- Four of these hang a clockwork movement under a plywood floor, two on its front plate and two on its rear plate.
- Plate: upright, with an M2.5 tapped hole 13 mm below the floor.
- Floor: pilot hole for a 2.9 mm tapping screw, 8.5 mm out from the plate's face. Its pan head is 5.5 mm across.
- Both screws must be reached with a straight driver, one from the side and one from below. The winding arbor's 5 mm square end passes under the front right floor screw, 40 mm below its head and with its axis 3 mm to the left.
- Room: 16 mm out from the plate.
- Load: the movement weighs about 22 N. Winding adds 1.5 N m across hangers 90 mm apart. Together that is about 14 N on the worst one.
- Indoors; 400 a year.

An angle joins the two faces directly. It is cut from 1.5 mm brass sheet with its holes, then bent once, so it needs no tool of its own.

At 14 N the lever from the middle of the leg to the floor screw is 7.75 mm, which gives 109 N mm. Even across the leg's hole, where 11.3 mm of the 14 mm width is left, that is 26 MPa. Brass sheet carries this easily.

The flange is 13 mm long, inside the 16 mm allowed, and the leg 19 mm. The inside bend radius is 1.5 mm, so the flat of the flange starts 3 mm from the plate. The floor screw's head begins 5.75 mm out and sits on that flat. It also leaves its driver a straight way past the plate screw's head. At the front right hanger the winding arbor blocks the way straight up: a 5 mm blade must lean about 4° there, its handle to the right, to pass the square's corners. Holes of 2.7 and 3.2 mm give both screws a little play for lining up.

The model, in build123d:

```python
"""Hanger. An angle: its leg lies on a plate at y = 0, its flange under the floor at z = 0."""

import math
from build123d import *

FLOOR_Z = 132
HANGER_W = 14
HANGER_T = 1.5
HANGER_Z = 119
HANGER_REACH = 8.5
PLATE_SCREW = 2.5
CUT = Mode.SUBTRACT


def section(outline, bore=()):
    """Half the section of a turned piece, from points (diameter, z) or (diameter, z, radius of the arc to it)."""
    inside = [(d, z) for d, z in reversed(bore)] or [(0, outline[-1][1]), (0, outline[0][1])]
    points = [*outline, *inside]
    with BuildSketch(Plane.XZ) as half:
        with BuildLine():
            for a, b in zip(points, points[1:] + points[:1]):
                start, end = (a[0] / 2, a[1]), (b[0] / 2, b[1])
                if math.dist(start, end) > 1e-6:
                    RadiusArc(start, end, b[2]) if len(b) > 2 else Line(start, end)
        make_face()
    return half.sketch


def turned(outline, bore=0):
    with BuildPart() as part:
        revolve(section(outline, [(bore, outline[0][1]), (bore, outline[-1][1])] if bore else ()), Axis.Z)
    return part.part


def hole(at, along, d, depth, point=False):
    """The room that a drill leaves, from its mouth inward; point: with the cone of a twist drill."""
    return Plane(at, z_dir=along) * turned([(d, 0), (d, depth), *([(0, depth + 0.3 * d)] if point else [])])


DOWN = (0, 0, -1)
HANGER_LEG, HANGER_FLANGE = FLOOR_Z - HANGER_Z + 6, HANGER_REACH + 4.5

with BuildPart() as hanger:
    with BuildSketch(Plane.YZ):
        Polygon((0, -HANGER_LEG), (HANGER_T, -HANGER_LEG), (HANGER_T, -HANGER_T), (HANGER_FLANGE, -HANGER_T), (HANGER_FLANGE, 0), (0, 0), align=None)
    extrude(amount=HANGER_W / 2, both=True)
    for corner, radius in ((0, 2 * HANGER_T), (HANGER_T, HANGER_T)):
        fillet(hanger.edges().filter_by(Axis.X).sort_by_distance((0, corner, -corner))[0], radius)
    add([hole((0, 0, HANGER_Z - FLOOR_Z), (0, 1, 0), PLATE_SCREW + 0.2, HANGER_T), hole((0, HANGER_REACH, 0), DOWN, 3.2, HANGER_T)], mode=CUT)

result = hanger.part
```
